Between the upper and lower doors of a delivery robot one sees the edge of a shelf and the steel tube under it. Cover that gap with a trim that wraps the front.

Datum: the shelf's underside, x from the wheel axle. M4 nuts in the shelf wait at (232, ±88) and (240, ±35), reached from below. The tube is 15 mm square, close under the shelf. Its outer face runs at x 212.5 in front and y ±186.5 at the sides, with corners of 87.5 radius. The doors' outer face is at x 264 in front, and the body is 229.5 to each side at its widest, near the axle; its rounded corners bring it in to 220 where the side covers end. Side covers end at x 126.

The lower doors' top edge is at z -17 and the upper doors' bottom edge at z +2; both swing and must not rub. It gets knocks from trays but carries nothing. Yearly need: 2,000.

This trim has to hide a 15 mm tube and stay clear of doors above and below. It is therefore 15 mm high, which leaves 2 mm to each door.

A curved wrap with a flange and hidden fixings suits a moulding; ABS in black needs no paint. The section is an angle: a 3 mm outer wall, and a 3 mm flange along its top that lies against the shelf. The wall leans in by 0.5 mm over its height as draft.

The flange is about 36 mm wide in front, where four 4.5 mm holes take the screws from below. Round the corners it narrows to about 27, since it keeps 2 mm off the tube. That width matters, because each end stands free for some 170 mm past the last screw and must resist a knock. The ends stop 1 mm short of the side covers.

CAD program (CadQuery, mm):

```python
"""Middle band. Here z is measured from the floor: the shelf's underside, the brief's datum, lies at z = 595."""

import cadquery as cq

SIDES = (1, -1)  # left, right
SKIN = [(-272, 40, 268, 40, 227), (-274, 140, 270, 140, 229), (-274.5, 250, 270, 250, 229.5), (-274.5, 360, 269, 360, 229.5),
        (-274, 480, 267, 480, 229.5), (-273, 600, 264, 600, 229.5), (-271, 700, 259, 700, 229.5), (-268, 780, 253, 775, 229),
        (-261, 855, 244, 838, 228), (-228, 935, 229, 892, 223), (-180, 1005, 210, 934, 213), (-145, 1048, 193, 960, 201),
        (-104, 1072, 179, 975, 189), (-54, 1081, 168, 982.2, 177)]
PLAN = (-274.5, 270, 229.5)  # rear, front and half width round the chassis
FULL_FRONT, FULL_REAR = 0.8, 0.73  # 0.55 would be an ellipse, 1 nearly a rectangle
SEAM = [(166, 60), (157, 130), (150, 235), (138, 420), (126, 590), (120, 740), (122, 830), (137, 885), (150, 925), (148, 950), (132, 985)]  # x, z of the joint between flank and front
WALL = 3
GAP = 1
BAND_Z = 580
BAND_TOP = 595
BEARER = (15, 1.5, 2)
BEARER_ENDS = (-142, 205)
BEARER_Y = 179
BEARER_R = 80
CLEAR = {3: 3.4, 4: 4.5, 5: 5.5, 6: 6.6}


def both(*points):
    """Each point on the left, then its twin on the right."""
    return [(p[0], s * p[1], *p[2:]) for p in points for s in SIDES]


BAND_SCREWS = both((232, 88), (240, 35))


def plan(z, rear, front, half, inset=0):
    """The robot's rounded plan: four quarters that meet at the nose, the tail and the widest line."""
    mid, reach, half, quarters = (rear + front) / 2, (front - rear) / 2 - inset, half - inset, []
    for end, side, full in ((1, 1, FULL_FRONT), (-1, 1, FULL_REAR), (-1, -1, FULL_REAR), (1, -1, FULL_FRONT)):
        poles = [(mid + end * reach, 0), (mid + end * reach, side * full * half), (mid + end * full * reach, side * half), (mid, side * half)]
        quarters.append(cq.Edge.makeBezier([cq.Vector(x, y, z) for x, y in poles[::end * side]]))
    return cq.Wire.assembleEdges(quarters)


def ahead_of_seam(gap=0):
    return (
        cq.Workplane("XZ", origin=(0, 300, 0))
        .spline([(x + gap, z) for x, z in SEAM])
        .lineTo(400, SEAM[-1][1])
        .lineTo(400, SEAM[0][1])
        .close()
        .extrude(600)
    )


def band_body(inset=0):
    rear, _, front, _, half = SKIN[5]
    sections = [plan(z, rear, front, half, inset + (z - BAND_Z) / 30) for z in (BAND_Z - inset, BAND_TOP - inset)]
    return cq.Workplane(obj=cq.Solid.makeLoft(sections, True))


opening = cq.Workplane("XY").add(plan(BAND_Z, *PLAN, 42)).toPending().extrude(20)

screw_holes = (
    cq.Workplane("XY", origin=(0, 0, BAND_Z))
    .pushPoints(BAND_SCREWS)
    .circle(CLEAR[4] / 2)
    .extrude(BAND_TOP - BAND_Z)
)

# round the shelf's bearer
margin = BEARER[0] / 2 + 2 * GAP
hoop = (
    cq.Workplane("XY", origin=(BEARER_ENDS[1] / 2, 0, BAND_Z))
    .rect(BEARER_ENDS[1] + 2 * margin, 2 * (BEARER_Y + margin))
    .extrude(20)
    .edges("|Z and >X")
    .fillet(BEARER_R + margin)
)

band = (
    band_body()
    .cut(band_body(WALL))
    .intersect(ahead_of_seam(GAP))
    .cut(opening)
    .cut(screw_holes)
    .cut(hoop)
)

result = band
```
